When a small robot arm overruns its waist travel, a steel dog 24 mm wide slides along a fixed 10 mm rod, and this part must stop it once, absorbing 113 J at no more than about 10 kN and within 20 mm, after which it is replaced. It sits on the rod between the dog's flank and a pocket wall 39 mm away; a urethane washer, 22 mm across and 3 mm thick, stands at the wall and should be squeezed by about 0.5 mm so that nothing rattles. The pocket leaves 13.5 mm above the rod's centre and 14 mm to each side, the place is dry, and 3,000 are needed a year.

The energy has to go in at an even force, without rebound, so the part folds up rather than springs. A plain tube of 6063-T6 does this: 16 mm outside and 14 mm inside gives 47 mm² of wall. I expect it to crush at about 8.5 kN, or 180 MPa over that wall, and so to shorten by 113 / 8.5 = 13 mm. The force must be proved on samples.

The length of 36.5 mm fills the 39 mm gap with the washer squeezed to 2.5 mm. The bore leaves 2 mm round the rod, which gives the wall some room to fold inward.

At the washer's end a foot 22 mm across and 3 mm thick spreads the force over the urethane. Its 10.2 mm eye guides the tube on the rod. The piece is drilled and turned from bar in one go.

CAD program (CadQuery, mm):

```python
"""J1 crush tube."""

import cadquery as cq

STOP_PLAY = 0.1
ROD = (10, 120)
CRUSH_TUBE = (16, 14, 36.5)
TUBE_FOOT = (22, 3)


def make_crush_tube():
    """Stands on its foot, which slides on the rod."""
    (tube, bore, length), (foot, thick), eye = CRUSH_TUBE, TUBE_FOOT, ROD[0] + 2 * STOP_PLAY
    return (
        cq.Workplane("XY")
        .circle(foot / 2)
        .circle(eye / 2)
        .extrude(thick)
        .faces(">Z")
        .workplane()
        .circle(tube / 2)
        .circle(bore / 2)
        .extrude(length - thick)
    )


result = make_crush_tube()
```
